Job: soften a forward fall of a 57 kg running robot and give its race number a flat seat. Annual need: 100.

Heights z and widths y are from the centre of the race number. Depth is from the chest's flat front.

- Chest: flat for about 69 mm to each side, then curving back. At y = 90 it has fallen back by some 9.5 mm at z = -75, 8 mm at z = 0 and 4 mm at z = 85.
- Air vents end at z = -128 below, and a fan inlet starts at z = 148.75 above. Leave both open.
- Race number: 154 wide x 150 high, flat, on the pad's front.
- Two covers meet behind the pad, and their screws have to stay reachable, so it must come off by hand.
- It is used outdoors and gets scraped on asphalt.

The vents and the fan inlet leave about 277 mm of height. I make the pad 256 mm high and 180 mm wide, in moulded foam 20 mm thick over the chest's flat. Moulding gives the sloped edges and the grooves in one step.

The middle of the back is flat, to sit on the chest's flat with hook-and-loop tape. But the pad reaches y = 90 and the flat ends at about 69, so with a back flat all the way across, some 21 mm of each side would hang free, up to 9.5 mm off the chest, where the road can catch it and peel the pad off. The back therefore follows the chest there, with extra foam that grows from nothing near the edge of the flat. At y = 90 it is 8.5 mm deep at z = -75, 7 mm at z = 0 and 3 mm at z = 85. That stays about 1 mm short of the chest, so that the sides don't push the pad off its tape. The outline narrows to 136 mm at the bottom and 108 mm at the top, with 16 mm corner radii.

The sides lean in by 2 mm over the first 12 mm of depth and by 9 mm more over the last 8. The pad therefore leaves its mould easily and offers a sloped edge to the road. That still leaves a front face 158 mm wide, enough for the 154 mm number. Two grooves, 4 mm wide and 3 mm deep, cross the front above the number, so its seat stays flat.

CAD program (CadQuery, mm):

```python
"""Chest pad. X points forward, Y left and Z up. The chest's flat front is at x = 100, and the centre of the race number at y = 0, z = 274."""

import cadquery as cq

TRUNK_FLAT = 100
CHEST_PAD = (180, 256, 20)
CHEST_PAD_UP = 286
SIDE_FOAM = [(150, 9.5), (274, 7), (420, 0.1)]  # z, and the foam's depth behind the flat at y = 90, about 1 short of the chest; the rows run past the pad's ends


def shape(*corners):
    """A polygon, anticlockwise, through corners (u, v)."""
    return cq.Sketch().polygon([*corners, corners[0]])


def both_sides(*corners):
    """The shape whose right half rises through these corners."""
    return shape(*corners, *[(-u, v) for u, v in corners[::-1]])


w, h, thick = CHEST_PAD


def outline(less):
    """The pad's rounded outline, drawn in by less."""
    corners = ((w / 2 - 22 - less, less - h / 2), (w / 2 - less, 34 - h / 2), (w / 2 - less, h / 2 - 50), (w / 2 - 36 - less / 2, h / 2 - less))
    return both_sides(*[(y, CHEST_PAD_UP + z) for y, z in corners]).vertices().fillet(16).reset()


flat = cq.Workplane("YZ", origin=(TRUNK_FLAT, 0, 0))
p = flat.placeSketch(
    *[outline(less).moved(cq.Location((0, 0, x))) for x, less in ((0, 0), (thick - 8, 2), (thick, 11))]
).loft(ruled=True)

seams = (
    cq.Workplane("YZ", origin=(TRUNK_FLAT + thick, 0, 0))
    .pushPoints([(0, 358), (0, 384)])
    .rect(w, 4)
    .extrude(-3)
)
p = p.cut(seams)  # quilted seams

# the room that the chest needs behind the pad
rows = []
for z, deep in SIDE_FOAM:
    edge = [(TRUNK_FLAT - 40, -100), (TRUNK_FLAT - 1.7 * deep, -100), (TRUNK_FLAT - 0.3 * deep, -80), (TRUNK_FLAT + 2, -66)]
    rows.append(shape(*edge, *[(x, -y) for x, y in edge[::-1]]).moved(cq.Location((0, 0, z))))
chest = cq.Workplane("XY").placeSketch(*rows).loft(ruled=True)

result = (
    cq.Workplane("YZ", origin=(TRUNK_FLAT, 0, 0))
    .placeSketch(outline(0))
    .extrude(-10)
    .cut(chest)  # leaves the foam behind the two sides
    .union(p)
)
```
